The knee of an artificial leg turns on this axle. Positions are in mm from the middle of the knee.
- Two steel straps on the shin, from 42 to 46 on each side, have 12 mm eyes. The axle must stand still in them.
- The thigh turns on two PTFE-lined bushes, bore 12, from 15.4 to 40.4 on each side.
- A steel arm is clamped on the middle, 8 wide. Beside it a dry friction brake grips with up to 2 N m.
- The outer strap has a 2.3 mm hole, 8.5 from the axis, for a 2 mm pin.
- An M8 screw, 12 long with 2.5 unthreaded under its head, closes the inner end.
- Load: 2,200 N across, shared by both sides. The arm also carries the knee's stops: 100 N m, on pads 37 from the axis.
- Tool: 1/4 inch square drive, ISO 1174. No more than 60 from the middle, under trousers. Sweat and damp.
- 120 a year.

An axle that runs dry near sweat has to be hard and must not rust, so it is stainless steel 420, turned, hardened right through and ground to 11.96 mm. The brake rubs on it too, and soft 420 rusts sooner.

Each side carries 1,100 N across the 16.1 mm from bush to strap. That is 17.7 N m, or 105 MPa.

The stops bend it more. Their 100 N m, 37 mm from the axis, press on the arm with 2,700 N. The arm pushes the axle's middle one way, and the bushes push it back with 1,350 N each, 27.9 mm from the middle. That is at most 37.7 N m, or 224 MPa; hardened 420 yields above 1,000 MPa.

The shank is 92 mm long, exactly from outside to outside of the straps, so the closing screw seats on its end and does not squeeze them together. That end is tapped M8, 16 mm deep, with a 2.5 mm counterbore for the screw's plain neck.

The head is 21 mm across and 6 mm high, dished, and ends 52 mm from the middle. A 6.5 mm square socket takes the drive; its floor lies 4.5 mm below the rim and 3.5 mm below the dish. A 2 mm hole beside the shank holds the pin; the brake's 2 N m would put 235 N on it if the arm's clamp slipped.

The part in build123d (millimetres):

```python
"""Knee bolt. z = 0 is the underside of its head, 46 mm from the middle of the knee on the outer side; the shank runs down to z = -92, its inner end."""

from build123d import *

RUNNING = 0.04
BOLT_CHAMFER = 0.8
BOLT_D = 12
STRAP_Y = 42
STRAP_T = 4
HEAD_D, HEAD_T, HEAD_CHAMFER, DISH_D, DISH_FLOOR_D, DISH_DEPTH = 21, 6, 0.7, 18, 12, 1
DRIVE, DRIVE_R, DRIVE_DEPTH, DRIVE_TURN = 6.5, 0.8, 4.5, 65  # 8.5 across its corners, for a 1/4 inch square drive to ISO 1174
BOLT_THREAD = 8
BOLT_THREAD_DEPTH = 16
RUN_OUT = 2.5
STOP_PIN_D = 2
STOP_PIN_R = 8.5
STOP_PIN_ANGLE = -50
BOLT_LENGTH = 2 * (STRAP_Y + STRAP_T)
STEM_ROOM = 0.5
UP = (Align.CENTER, Align.CENTER, Align.MIN)
DOWN = (Align.CENTER, Align.CENTER, Align.MAX)


def drive_outline():
    with BuildSketch() as outline:
        RectangleRounded(DRIVE, DRIVE, DRIVE_R, rotation=DRIVE_TURN)
    return outline.sketch


def pivot_head():
    """The dished head of the knee bolt and of its screw, with a square socket; it stands on z = 0."""
    with BuildPart() as head:
        Cylinder(HEAD_D / 2, HEAD_T, align=UP)
        chamfer(head.edges().sort_by(Axis.Z)[-1], HEAD_CHAMFER)
        with Locations((0, 0, HEAD_T)):
            Cone(DISH_FLOOR_D / 2, DISH_D / 2, DISH_DEPTH, align=DOWN, mode=Mode.SUBTRACT)
        extrude(Plane.XY.offset(HEAD_T) * drive_outline(), -DRIVE_DEPTH, mode=Mode.SUBTRACT)
    return head.part


with BuildPart() as bolt:
    Cylinder((BOLT_D - RUNNING) / 2, BOLT_LENGTH, align=DOWN)
    chamfer(bolt.edges().sort_by(Axis.Z)[0], BOLT_CHAMFER)
    add(pivot_head())
    with PolarLocations(STOP_PIN_R, 1, STOP_PIN_ANGLE):
        Hole(STOP_PIN_D / 2)
    with Locations(Plane.YX.offset(BOLT_LENGTH)):  # M8, counterbored over the screw's run-out
        CounterBoreHole(BOLT_THREAD / 2, (BOLT_THREAD + STEM_ROOM) / 2, RUN_OUT, BOLT_THREAD_DEPTH)

result = bolt.part
```
